By a quarter turn of this knob, gloved fingers latch a vacuum door. It sits on a 6 mm spindle that stands 15 mm out of the door's front face, which is the datum. The spindle has a flat, with a 2 mm cross hole 9 mm from the door. A PTFE washer, 9.5 mm across and 0.5 mm thick, lies on the door round the spindle. Turning takes about 0.7 N m. Meanwhile the spindle pulls inward with roughly 150 N, which the knob must pass to the washer. Keep within 33 mm of the door so that the instrument fits its bench. It comes off for service. 60 a year.

Fingers need room behind the grip, so I put a 10 mm thick head on a stem that holds it 20 mm off the door. The head is 28 mm across, with seven lobes rounded to 2 mm between flutes 2 mm deep. A thumb and finger then push with 0.7 / 0.028 = 25 N each, and the flutes keep gloves from slipping.

The 14 mm stem starts 0.5 mm from the door and covers the whole washer. A 6 mm reamed bore reaches to 17 mm from the door, so the spindle's end never touches bottom.

An M3 thread through one side of the stem, 9 mm from the door, takes a dog-point screw. Its 2 mm point enters the spindle and carries both pull and torque. At the flat, 2.5 mm from the axis, 0.7 N m is 280 N; with the 150 N across it that makes 318 N, or about 100 MPa in shear on 3.1 mm², which a stainless screw takes.

The knob is milled from 6061 and left bare. Its front edge has a 0.8 mm chamfer.

The model, in build123d:

```python
"""Latch knob. z = 0 is the door's front face and z points to the user."""

import math
from build123d import *

RIGHT = (1, 0, 0)
BACK = (0, 1, 0)
FRONT = (0, -1, 0)
UP = (0, 0, 1)
RISES = (Align.CENTER, Align.CENTER, Align.MIN)
CUT = Mode.SUBTRACT
KNOB_D, KNOB_OUT, KNOB_T, KNOB_LOBES, KNOB_STEM, KNOB_SCREW, KNOB_EDGE = 28, 30, 10, 7, 14, 9, 0.8
FLUTE_R, FLUTE_DEPTH, LOBE_R = 4.5, 2, 2
SPINDLE_D = 6
SPINDLE_OUT = 15
THRUST_T = 0.5


def at(point, way=UP, across=None):
    """A place whose z axis points along way and whose x axis points along across."""
    return Location(Plane(point, across or (BACK if abs(tuple(way)[0]) > 0.9 else RIGHT), way))


def boss(points, way, d, length, mode=Mode.ADD):
    with Locations(*[at(p, way) for p in points]):
        Cylinder(d / 2, length, align=RISES, mode=mode)


def drill(points, way, d, depth):
    boss(points, way, d, depth, CUT)


def ream(points, way, d, depth):
    """Blind seats; the drilled hole runs on under the reamer."""
    drill(points, way, d, depth)
    drill(points, way, round(d - 0.2, 1), depth + 1)


with BuildPart() as knob:
    with BuildSketch(Plane.XY.offset(KNOB_OUT - KNOB_T)) as star:
        Circle(KNOB_D / 2)
        with PolarLocations(KNOB_D / 2 - FLUTE_DEPTH + FLUTE_R, KNOB_LOBES, 180 / KNOB_LOBES):
            Circle(FLUTE_R, mode=CUT)
        fillet([v for v in star.vertices() if abs(math.hypot(v.X, v.Y) - KNOB_D / 2) < 0.01 and abs(v.Y) > 0.01], LOBE_R)
    extrude(amount=KNOB_T)
    chamfer(knob.edges().group_by(Axis.Z)[-1], KNOB_EDGE)
    boss([(0, 0, THRUST_T)], UP, KNOB_STEM, KNOB_OUT - KNOB_T)
    ream([(0, 0, 0)], UP, SPINDLE_D, SPINDLE_OUT + 2)
    drill([(0, 0, KNOB_SCREW)], FRONT, 3, KNOB_STEM)

result = knob.part
```
